- Keeps rain out of the opening under a lidar on top of an outdoor robot.
- Datum: the lidar's axis. Its foot is flat and 102 mm across.
- One central screw pulls it down on a printed plastic cap.
- The lidar's cable drops through the cap beside the screw; that opening reaches 34 mm from the axis.
- Two 4 mm dowels stand 44.45 mm from the axis, on opposite sides.
- The lidar must rest on the cap itself, not on anything soft, or its aim drifts. The cap may be recessed by up to 2 mm.
- Rain, sun, heat from the lidar.
- 60 a year.

Water has two ways in, the screw's hole and the cable's opening, so one ring goes round both. Its 72 mm bore clears the cable opening by 2 mm. Its 82 mm outside stays 1.4 mm inside the dowels, which therefore need no holes in it.

It is laser-cut from closed-cell EPDM foam, which soaks up no water and needs no tool. The foam is 2 mm thick and lies in a recess 1.4 mm deep. Pulled down, the lidar squeezes it by 30% and then meets the solid cap, so the foam seals but doesn't set the lidar's height or tilt.

The part in FreeCAD (millimetres):

```python
"""Lidar gasket. Rings the holes of lead and screw."""

import FreeCAD as App
import Part
from FreeCAD import Vector

LIDAR_GASKET = (72, 82, 2)

bore, outside, t = LIDAR_GASKET
gasket = Part.makeCylinder(outside / 2, t)
gasket = gasket.cut(Part.makeCylinder(bore / 2, t))

result = gasket
Part.show(result)
```
